In a robotic ichthyosaur the right flipper's spar twists inside a carrier that itself rocks 40 degrees each way. Design that carrier; one is needed. Datum: the crossing of the two axes. It rocks on two pins, turned to 4.03 mm for a press in 4 mm holes and pressed in from both sides, between bearing blocks whose faces stand 12 mm either side. The pan's wall lies 5.5 mm outboard. The spar runs in a 5 × 11 × 5 mm bearing whose inner face is 8 mm inboard, with a 6.8 mm sleeve behind it. A micro servo (case 23 × 12 mm) lies parallel, 12.5 mm to the rear, its tabs 39 mm inboard on M2 screws 8.5 mm below and 19.5 mm above its shaft. A pushrod ball on an M2 screw sits 18 mm from the rocking axis, 40 degrees up from the spar, on a seat 21.5 mm to the rear. The rod pushes or pulls with up to 100 N, at one end of the stroke.

Two crossing axes, a bearing seat and a servo have to stay true to each other, so I mill them in one piece of aluminium 6061-T6.

The barrel is 22 mm wide, which leaves 1 mm to each bearing block. Its outboard end is rounded at 4 mm about the rocking axis, and the corners behind are cut back, so it clears the wall at 40 degrees. This still leaves 2 mm of metal round the pins. The bearing goes in from outboard against a shoulder at 8 mm. Ahead of the seat a 12 mm mouth lets it pass the pins freely. A 9 mm bore behind clears the sleeve.

A 12 mm thick fork reaches in to the servo's tabs, with a gap of 23.6 mm for the 23 mm case. Its ends are tapped M2, 6 mm deep. The pushrod's ball stands on a 5 mm boss, 3 mm high, which holds the link off the fork.

The model, in CadQuery:

```python
"""Right cradle. From the crossing of the two axes, X runs inboard along the spar, Y up across it and Z forward along the rocking axis."""

import math
import cadquery as cq


def polar(radius, angle):
    return radius * math.cos(math.radians(angle)), radius * math.sin(math.radians(angle))


PITCH = {2: 0.4, 2.5: 0.45, 3: 0.5, 4: 0.7}
TAP_DRILL = {2: 1.6, 2.5: 2.05, 3: 2.5, 4: 3.3}
RUN_OUT = 3  # pitches of drilled hole under a blind thread
LEAD_IN = 0.3
METAL_PRESS = 0.012
SPAR_BEARING = (5, 6.9, 11, 5)
MICRO = dict(start=-6, end=17, width=12, base=-17.5, tab=1.5, ear=4.5, top=7, spline=4, tip=11.5, screw=2, tab_screw=2, holes=[(-8.5, 0), (19.5, 0)])
HORN_ARM = 18
WALL_LEAN = 30
FLAP_HORN_ANGLE = 70
BARREL_HALF, BARREL_END = 11, 18
SPAR_SEAT, SEAT_MOUTH = 8, (12, 2.4)  # the shoulder of the spar's outer bearing; diameter and end of the wider way to it, past the trunnions
BARREL = [(-5.2, 0, 4), (1.1, -7.5, 2), (BARREL_END, -7.5, 1), (BARREL_END, 7.5, 1), (1.1, 7.5, 2)]
FORK_TOP, FORK_T = 39, 12
FORK = [(12.5, -5, 2), (17, -11, 1), (FORK_TOP, -11), (FORK_TOP, -6.3), (20, -6.3, 2.2), (20, 17.3, 2.2), (FORK_TOP, 17.3), (FORK_TOP, 22), (17, 22, 1), (16, 16, 2.5),
        (10.8, 13.5, 2.5), (10.8, 5, 2.5), (12.5, 1, 5)]
CRADLE_PIN, PIN_BOSS, SPAR_CLEAR = polar(HORN_ARM, FLAP_HORN_ANGLE - WALL_LEAN), (5, 3), 9
TRUNNION_D = 4
GEAR_MODULE = 0.5
GEAR_TEETH = 25
GEAR_CENTRES = GEAR_MODULE * GEAR_TEETH


def outline(corners):
    """A sketch from corners (x, y) or (x, y, radius)."""
    points = [corner[:2] for corner in corners]
    sketch = cq.Sketch().polygon(points + points[:1])
    for x, y, radius in (corner for corner in corners if len(corner) > 2):
        sketch = sketch.reset().vertices(cq.selectors.NearestToPointSelector((x, y, 0))).fillet(radius)
    return sketch.reset()


def pilot_depth(size, depth):
    return depth + RUN_OUT * PITCH[size]


def drill_point(d):
    return d / 2 / math.tan(math.radians(59))


def tapped(size, depth, place, outward):
    """A blind thread, inward from its place, with the drilled hole under it."""
    drill, pilot = TAP_DRILL[size], pilot_depth(size, depth)
    return (
        cq.Workplane(cq.Plane(origin=place, xDir=outward, normal=(0, 1, 0)))
        .polyline([(0, 0), (0, size / 2), (-depth, size / 2), (-depth, drill / 2), (-pilot, drill / 2), (-pilot - drill_point(drill), 0)])
        .close()
        .revolve(360, (0, 0), (1, 0))
    )


fork = -GEAR_CENTRES - FORK_T / 2
cradle = (
    cq.Workplane("XY")
    .placeSketch(outline(BARREL))
    .extrude(BARREL_HALF, both=True)
    .union(cq.Workplane("XY", origin=(0, 0, fork)).placeSketch(outline(FORK)).extrude(FORK_T))
    .union(cq.Workplane("XY", origin=(*CRADLE_PIN, fork)).circle(PIN_BOSS[0] / 2).extrude(-PIN_BOSS[1]))
)

# trunnion bores, with a lead-in at each end
r = TRUNNION_D / 2
trunnions = (
    cq.Workplane("XZ")
    .polyline([
        (0, -BARREL_HALF), (r + LEAD_IN, -BARREL_HALF), (r, -BARREL_HALF + LEAD_IN),
        (r, BARREL_HALF - LEAD_IN), (r + LEAD_IN, BARREL_HALF), (0, BARREL_HALF),
    ])
    .close()
    .revolve(360, (0, 0), (0, 1))
)

# the spar's way: mouth, bearing seat and clearance
mouth_d, mouth_end = SEAT_MOUTH
seat = (SPAR_BEARING[2] - METAL_PRESS) / 2
spar = (
    cq.Workplane("XY")
    .polyline([
        (-BARREL_END, 0), (-BARREL_END, mouth_d / 2), (mouth_end, mouth_d / 2),
        (mouth_end, seat + LEAD_IN), (mouth_end + LEAD_IN, seat), (SPAR_SEAT, seat),
        (SPAR_SEAT, SPAR_CLEAR / 2), (BARREL_END, SPAR_CLEAR / 2), (BARREL_END, 0),
    ])
    .close()
    .revolve(360, (0, 0), (1, 0))
)
cradle = cradle.cut(trunnions).cut(spar)

for w, _ in MICRO["holes"]:
    cradle = cradle.cut(tapped(2, 6, (FORK_TOP, w, -GEAR_CENTRES), (1, 0, 0)))
cradle = cradle.cut(tapped(2, 6, (*CRADLE_PIN, fork - PIN_BOSS[1]), (0, 0, -1)))

result = cradle
```
